Housing of a miniature air gripper. Datum: front face and piston axis; x rearward, jaws travel along z, host plate at −y. All in mm.
- Two jaws, together 10.94 wide (y) and 10.46 deep (x), slide 2.2 each.
- Driver shoes, 2.94 thick, reach y ±8 and run back to x 9.3. Slide-in covers close their side openings: 5.3 wide, flange 6.8 × 0.8, round end centred at x 8.65.
- Piston seal for a 10 bore; rod 3.96 diameter, through to the jaw slot; bush 8.53 diameter, seated x 11.3 to 14.9; plug flange 11.9 × 1.5 behind x 35.4, held by a DIN 472 12 ring.
- Front cover: #4-40 at y ±8, z ±8.25.
- Plate: M3 screws at x 22.7, z ±7.5, heads at +y; M3 ports at x 15.1 and 29.9; 1/8 inch dowels at (15.1, −7.5) and (29.9, 7.5); 1/16 inch pins at x 12.7, z ±3.8.
- Switch bracket at +y: M2 at x 26.5, z ±4.
- 7 bar; room 24 (y) × 30 (z); 1,500 a year.

Everything slides or seals in this one piece, so it is milled from 6061-T6 bar, hard anodised for wear, and its bore polished after the coat.

The block is 39 × 21 × 22 mm. An 11 mm slot, 10.5 mm deep and open at both ends, guides the jaws and leaves 5 mm walls, with the cover screws at mid-wall. The shoes' 3 mm guide slots are cut from outside through 5.5 mm windows, with a T-slot for each cover.

The cylinder steps outward toward the rear: 8.5, 10, then 12 mm. Bush, piston and plug all enter from there, and the seals pass the ring's groove without touching it. A 20° lead-in protects them at the 10 mm bore.

The mounting holes leave 0.8 mm of wall beside the bore, as much as the floor between jaw slot and bush seat. Seats 3.2 mm deep sink the M3 heads. A 1.2 mm passage links each port to the bore.

CAD program (CadQuery, mm):

```python
"""Body."""

import math
import cadquery as cq

COVER_SCREW_D, COVER_SCREW_TAP_DRILL = 2.84, 2.25  # #4-40
M3 = 3
M3_TAP_DRILL = 2.5
M2 = 2
M2_TAP_DRILL = 1.6
BODY_L, BODY_W, BODY_H, BODY_EDGE = 39, 21, 22, 0.3
SLOT_W, SLOT_L = 11, 10.5
WINDOW_W, WINDOW_END_X = 5.5, 8.65  # the window in each side wall, and the centre of its round end
GUIDE_W, GUIDE_END_X, GUIDE_FLOOR_Y = 3, 9.4, 5.3  # the driver's guide slot behind it
TEE_W, TEE_T, TEE_Y = 7, 1, 8.2  # T-slot for the driver cover
MOUNT_X, MOUNT_PITCH, MOUNT_D = 22.7, 15, 3.4  # ISO 273 clearance for the host's M3 screws
SEAT_W, SEAT_DEPTH = 5.7, 3.2  # for their ISO 4762 heads
PORT_XS = (15.1, 29.9)  # M3 x 0.5 air ports, reached through the host's plate: the front one opens, the rear one closes
PORT_THREAD, PORT_DRILL_DEPTH, PASSAGE_D, PASSAGE_DEPTH = 3.5, 4.3, 1.2, 5.6
LOCATOR_D = 3.2  # a slip fit for the host's 1/8 inch dowels
PIN_D, PIN_X, PIN_PITCH = 1.6, 12.7, 7.6  # for 1/16 inch locating pins
LOCATOR_DEPTH, LOCATOR_DRILL_D, LOCATOR_DRILL_DEPTH, PIN_DEPTH = 3.5, 3, 4.1, 3
BRACKET_X, BRACKET_PITCH, BRACKET_THREAD, BRACKET_DRILL_DEPTH = 26.5, 8, 3.5, 4.7
COVER_SCREW_Y, COVER_SCREW_Z = 8, 8.25
COVER_THREAD, COVER_DRILL_DEPTH = 7, 8.6
ROD_HOLE_D = 4.2
BEARING_SEAT_D, BEARING_X = 8.5, 11.3  # H7
BORE_D, BORE_X = 10, 14.9  # H8, polished to Ra 0.2 after the hard coat
PLUG_BORE_D, PLUG_X = 12, 35.4  # wider than the seals, which pass the ring's groove without touching it
RING_GROOVE_D, RING_GROOVE_W, RING_GROOVE_X = 12.5, 1.1, 37  # DIN 472 for a 12 bore
LEAD_ANGLE, BORE_LEAD, SEAT_LEAD_IN = 20, 1.3, 0.3  # the angle of every seal's lead-in, as in ISO 3601-2
LEAD_SLOPE = math.tan(math.radians(LEAD_ANGLE))
COVER_SCREWS = [(y * COVER_SCREW_Y, z * COVER_SCREW_Z) for y, z in ((-1, 1), (1, 1), (1, -1), (-1, -1))]
MOUNTS = [(MOUNT_X, side * MOUNT_PITCH / 2) for side in (1, -1)]
PORTS = [(x, 0) for x in PORT_XS]
LOCATORS = [(PORT_XS[0], -MOUNT_PITCH / 2), (PORT_XS[1], MOUNT_PITCH / 2)]
PIN_HOLES = [(PIN_X, side * PIN_PITCH / 2) for side in (1, -1)]
BRACKET_HOLES = [(BRACKET_X, side * BRACKET_PITCH / 2) for side in (1, -1)]


def side_plane(y):
    """The plane at y, with x and z as its sketch axes; it looks toward -y."""
    return cq.Workplane("XZ", origin=(0, y, 0))


body = (
    cq.Workplane("XY")
    .box(BODY_L, BODY_W, BODY_H, centered=(False, True, True))
    .cut(cq.Workplane("XY").box(SLOT_L, SLOT_W, BODY_H, centered=(False, True, True)))
    .faces("<X or >X or <Y or >Y")
    .edges()
    .chamfer(BODY_EDGE)
)

# Cylinder: rod hole, bearing seat, bore with a lead-in for the piston's and the plug's seals, plug bore and ring groove
ring_end = RING_GROOVE_X + RING_GROOVE_W
cylinder = (
    cq.Workplane("XY")
    .polyline([
        (SLOT_L, 0), (SLOT_L, ROD_HOLE_D / 2), (BEARING_X, ROD_HOLE_D / 2), (BEARING_X, BEARING_SEAT_D / 2),
        (BORE_X - SEAT_LEAD_IN, BEARING_SEAT_D / 2), (BORE_X, BEARING_SEAT_D / 2 + SEAT_LEAD_IN),
        (BORE_X, BORE_D / 2), (PLUG_X - BORE_LEAD, BORE_D / 2), (PLUG_X, BORE_D / 2 + BORE_LEAD * LEAD_SLOPE),
        (PLUG_X, PLUG_BORE_D / 2), (RING_GROOVE_X, PLUG_BORE_D / 2),
        (RING_GROOVE_X, RING_GROOVE_D / 2), (ring_end, RING_GROOVE_D / 2), (ring_end, PLUG_BORE_D / 2),
        (BODY_L - BODY_EDGE, PLUG_BORE_D / 2), (BODY_L, PLUG_BORE_D / 2 + BODY_EDGE), (BODY_L, 0),
    ])
    .close()
    .revolve(360, (0, 0, 0), (1, 0, 0))
)
body = body.cut(cylinder)

# In each side wall: the slot that guides the driver, and the T-slot and window for its cover
for side in (-1, 1):
    for width, end, y, depth in ((GUIDE_W, GUIDE_END_X, GUIDE_FLOOR_Y, TEE_Y - GUIDE_FLOOR_Y),
                                 (TEE_W, WINDOW_END_X, TEE_Y, TEE_T), (WINDOW_W, WINDOW_END_X, TEE_Y, BODY_W / 2 - TEE_Y)):
        body = body.cut(side_plane(side * y).slot2D(2 * end + width, width).extrude(-side * depth))

# Seats for the heads of the mounting screws, open to the edges
body = (
    body.copyWorkplane(side_plane(BODY_W / 2))
    .pushPoints([(x, math.copysign(BODY_H / 2, z)) for x, z in MOUNTS])
    .slot2D(BODY_H - MOUNT_PITCH + SEAT_W, SEAT_W, 90)
    .cutBlind(SEAT_DEPTH)
)

# Tapped holes for the switch bracket
body = (
    body.copyWorkplane(cq.Workplane("ZX", origin=(0, BODY_W / 2, 0)))
    .pushPoints([(z, x) for x, z in BRACKET_HOLES])
    .cboreHole(M2_TAP_DRILL, M2, BRACKET_THREAD, BRACKET_DRILL_DEPTH)
)

# Port face
body = (
    body.copyWorkplane(side_plane(-BODY_W / 2))
    .pushPoints(MOUNTS)
    .cskHole(MOUNT_D, MOUNT_D + 0.2, 90, BODY_W)
    .pushPoints(LOCATORS)
    .cboreHole(LOCATOR_DRILL_D, LOCATOR_D, LOCATOR_DEPTH, LOCATOR_DRILL_DEPTH)
    .pushPoints(PIN_HOLES)
    .hole(PIN_D, PIN_DEPTH)
    .pushPoints(PORTS)
    .cboreHole(M3_TAP_DRILL, M3, PORT_THREAD, PORT_DRILL_DEPTH)
    .pushPoints(PORTS)
    .hole(PASSAGE_D, PASSAGE_DEPTH)
)

# Tapped holes for the cover
body = (
    body.copyWorkplane(cq.Workplane("ZY"))
    .pushPoints([(z, y) for y, z in COVER_SCREWS])
    .cboreHole(COVER_SCREW_TAP_DRILL, COVER_SCREW_D, COVER_THREAD, COVER_DRILL_DEPTH)
)

result = body
```
